- Presses four water tubes down into a clamp in an oil pot, and offers a lifting point.
- Datum: radius from the tube ring's centre.
- Tubes: 35 mm outside, thin-walled, crossing square at 588, 642, 696 and 750 mm.
- Studs: M8 at 615, 669 and 723 mm, each with a nut on an 18 mm spring washer that presses down with 2,500 N.
- A lower stud at 559 mm has its own nut, which needs a socket spanner from above: keep 10 mm from its axis.
- An M10 steel nut is welded on top at 642 mm. A lifting eye screwed into it reaches 6.5 mm below the nut and pulls up with about 220 N; allow 1,000 N.
- The eye must never reach the tube. The clamp member below must not be touched.
- Yearly need: 600. Oil, 0 to 80 °C.

The lifting nut sits midway between two studs, which puts it right over a tube. That settles the height. An 8 mm seat below and a 7.5 mm pocket above leave 2.5 mm between them in an 18 mm bar, so the eye's tip has 1 mm to spare and the seat stays whole.

That is also the weakest section. If the tubes share equally, 1,875 × 54 − 2,500 × 27 = 33,750 N mm over 233 mm³, the 14 mm of width beside the 11 mm pocket, gives 145 MPa, under the 225 MPa yield of S235 steel 18 mm thick. A pull on the eye doesn't add to it.

I saw 25 mm wide mild steel bar to 202 mm. The inner end stops at radius 569 mm, to leave the socket its 10 mm. The four seats are milled to 35.3 mm, close round the tube, and the stud holes are 9 mm. Mild steel takes the welded nut well, and the bar is zinc plated after that weld, which would burn off plating.

The part in OpenSCAD (millimetres):

```openscad
// Top bar.

$fn = 96;
eps = 0.01;

TUBE_D = 35;
PITCH = 54;  // between rows
function row(n) = 750 - (n - 1) * PITCH;
BAR_W = 25;
BAR_H = 18;
SEAT_D = TUBE_D + 0.3;  // squeezed by 0.1, the tube bears on the seat's flanks, 57 degrees from its crown
SEAT = 8;
OVERHANG = 21;
INNER_OVERHANG = 19;
BOLT_R = [for (n = [1:3]) row(n) - PITCH / 2];
LIFT_R = row(3);
EYE_POCKET = 7.5;  // blind, 1 deeper than the eye's tip, so the seat below stays whole
TOP_ENDS = [row(4) - INNER_OVERHANG, row(1) + OVERHANG];
UPPER_ROWS = [for (n = [1:4]) row(n)];
HOLE_M8 = 9;
HOLE_M10 = 11;

// A radial bar on z = 0, with tube seats in its underside.
module seated_bar(ends, high, seat, below) {
    rotate([90, 0, 0])
        linear_extrude(BAR_W, center = true)
            difference() {
                translate([ends[0], 0])
                    square([ends[1] - ends[0], high]);
                for (r = below)
                    translate([r, seat - SEAT_D / 2])
                        circle(d = SEAT_D);
            }
}

difference() {
    seated_bar(TOP_ENDS, BAR_H, SEAT, below = UPPER_ROWS);
    for (r = BOLT_R)
        translate([r, 0, -eps])
            cylinder(d = HOLE_M8, h = BAR_H + 2 * eps);
    translate([LIFT_R, 0, BAR_H - EYE_POCKET])
        cylinder(d = HOLE_M10, h = EYE_POCKET + eps);
}
```
